- Closes the bay under an aircraft's tailplane and carries the elevator's servo, so that both come out together. Datum: x from the middle, distances ahead of the hinge line, z up from the tailplane's underside.
- The bay: 60.2 wide, from 30.3 to 90.6 ahead. The tailplane sits at z 0 on the fin, whose top reaches x ±11, so the plate may not stand below z 0 there.
- A frame above, at z 1.2, has M2 threads at x ±24, 35 and 86 ahead, round an opening 56 × 44.
- Servo: 8 mm thick, lying flat, middle at z 5.2. Its lugs, 1.2 mm thick, have M2 holes at x −8.5, 45.5 and 75.5 ahead.
- Two 4.5 mm clamping sleeves pass through at x 0, 35 and 86 ahead.
- A plug, 2.7 × 7.9 mm, passes at x 2, 75.5 ahead.
- The servo's arm pushes with up to 25 N, fore and aft, at x 4 and z 21.2.
- 100 a year.

The space between frame and fin fixes the thickness at 1.2 mm. A plate so thin is stiff enough because the servo lies flat on it and four screws hold it close to the corners.

Two posts, 5.6 mm across, rise to z 4.6, just under the servo's lugs, and take metal inserts. They stand 30 mm apart and share the arm's 25 N. It acts 16.6 mm above their tops, so it also pulls one post and presses the other with 25 × 16.6 / 30 = 14 N, and 12.5 mm to their side, which adds 25 × 12.5 / 30 = 10 N sideways on each. Over the 3.4 mm that a post stands above the plate, this comes to about 4 MPa, and PA12 bears some 45 MPa. With plate and posts in one piece, the servo comes down with its seat once the tailplane is off the fin, the arm is free and four screws are out. I print it in PA12.

The plate is 60 × 60 mm with 4 mm corners. The sleeves pass through 5.1 mm holes with room to spare, so the screws that hold the tailplane clamp metal and never squeeze the plate. The plug has a window of 7 × 11 mm, enough to guide it through by hand on its lead.

CAD program (build123d, mm):

```python
"""Tail plate."""

from build123d import *

FIT = 0.3  # room all round a clamping sleeve
M2_CLEAR = 2.4
M2_INSERT = 3
M3_LIMITER = (4.5, 3.2)
TAIL_SCREWS = (-86, -35)
TAIL_PLUG = (2, -75.5)
TAIL_PLUG_WINDOW = (7, 11)
TAIL_PLATE = (60, 60)
TAIL_PLATE_Y = -60.5
PLATE_SCREW_X = 24
ELEVATOR_HORN_X = 4
SERVO = (24, 23, 8)
LUGS = (-20.5, 9.5)
LUG_X = -8
LUG_THICK = 1.2
ARM_X = 4.5
ROD_LENGTH = 55
COVER_THICK = 1.2
SERVO_DEPTH = COVER_THICK + SERVO[2] / 2
LEFT, RIGHT = 1, -1


def bar(start, way, d, length):
    return Solid.make_cylinder(d / 2, length, Plane(start, z_dir=way))


ELEVATOR_SERVO = (ELEVATOR_HORN_X - ARM_X, -ROD_LENGTH, SERVO_DEPTH)
PLATE_SCREWS = [(side * PLATE_SCREW_X, y) for y in TAIL_SCREWS for side in (RIGHT, LEFT)]


def lug_posts(x, y, z):
    """Posts and insert holes under the lugs of a servo whose output is at x, y, z."""
    posts = [bar((x + LUG_X, y + lug, z - LUG_THICK / 2), (0, 0, -1), 5.6, SERVO[2] / 2) for lug in LUGS]
    return posts, [bar((x + LUG_X, y + lug, z), (0, 0, -1), M2_INSERT, 4.1) for lug in LUGS]


posts, holes = lug_posts(*ELEVATOR_SERVO)
with BuildPart() as plate:
    with BuildSketch():
        with Locations((0, TAIL_PLATE_Y)):
            RectangleRounded(*TAIL_PLATE, 4)
        with Locations(*[(0, y) for y in TAIL_SCREWS]):
            Circle(M3_LIMITER[0] / 2 + FIT, mode=Mode.SUBTRACT)
        with Locations(*PLATE_SCREWS):
            Circle(M2_CLEAR / 2, mode=Mode.SUBTRACT)
        with Locations(TAIL_PLUG):
            RectangleRounded(*TAIL_PLUG_WINDOW, 1, mode=Mode.SUBTRACT)
    extrude(amount=COVER_THICK)
    add(posts)
    add(holes, mode=Mode.SUBTRACT)

result = plate.part
```
